The board stack of an indoor exhibition robot sits under a box-shaped cover that visitors look through, and this is the cover's front. It fits between two side walls 101.5 mm apart, stands on a metal tray and carries a lid whose underside is 105.2 mm higher; a hand on the lid can press with 100 N. From the middle of the bottom edge, seen with x to the robot's left, a light sensor's tube, 8 mm in diameter with a 7 mm nose 3.5 mm long, looks out at x = −44, 99.2 mm up, and two 1.9 mm charging leads leave side by side at x = 0, 19.7 mm up, held from inside by a cable tie with a 5 × 4.7 mm head. Ten are needed a year.

Visitors must see in, and ten a year pay for no mould, so the wall is a flat panel of tinted acrylic, laser-cut, annealed and solvent-cemented to its neighbours.

- Thickness: 3 mm gives enough edge to cement. As a column 105 mm high it buckles at π² × 3000 MPa × 228 mm⁴ / 105² = about 610 N, holes ignored, against 100 N.
- Sensor hole: 7.2 mm passes the 7 mm nose and stops the 8 mm tube, which sets its depth for gluing. The nose shows 0.5 mm outside.
- Lead hole: 7.5 mm passes both leads, 3.8 mm across together. The tie with its head is too large to follow, so a tug ends at the wall and not at the plug.

Two more holes, 6 mm low on the robot's right and 7 mm near the top, are left open.

CAD program (build123d, mm):

```python
"""Front wall, drawn lying on its inside face: x to the robot's left, y up from the middle of the bottom edge, z outward.
TRAY_Z, LID_TOP and the holes' heights count from the floor under the robot."""

from build123d import *

SHEET = 0.76
TRAY_Z = 52.5
TRAY_TOP = TRAY_Z + SHEET
PANEL = 3
COVER_W = 107.5
LID_TOP = 161.5
COVER_Z = TRAY_TOP + 0.07  # the tray has an upturned rim, and the wall stands 0.07 up on the bend inside it
WALL_H = LID_TOP - PANEL - COVER_Z
SENSOR_Z = 152.5
FRONT_SENSOR_X = -44
SENSOR_NOSE_D = 7
SENSOR_HOLE = SENSOR_NOSE_D + 0.2
LEAD_HOLE_Z = 73
FRONT_HOLES = [(0, LEAD_HOLE_Z, 7.5), (-28.5, 66.5, 6), (-8, 151.5, 7), (FRONT_SENSOR_X, SENSOR_Z, SENSOR_HOLE)]


def wall(length, holes=()):
    with BuildSketch() as outline:
        Rectangle(length, WALL_H, align=(Align.CENTER, Align.MIN))
        for along, z, d in holes:
            with Locations((along, z - COVER_Z)):
                Circle(d / 2, mode=Mode.SUBTRACT)
    return outline.sketch


with BuildPart() as panel:
    extrude(wall(COVER_W - 2 * PANEL, FRONT_HOLES), amount=PANEL)

result = panel.part
```
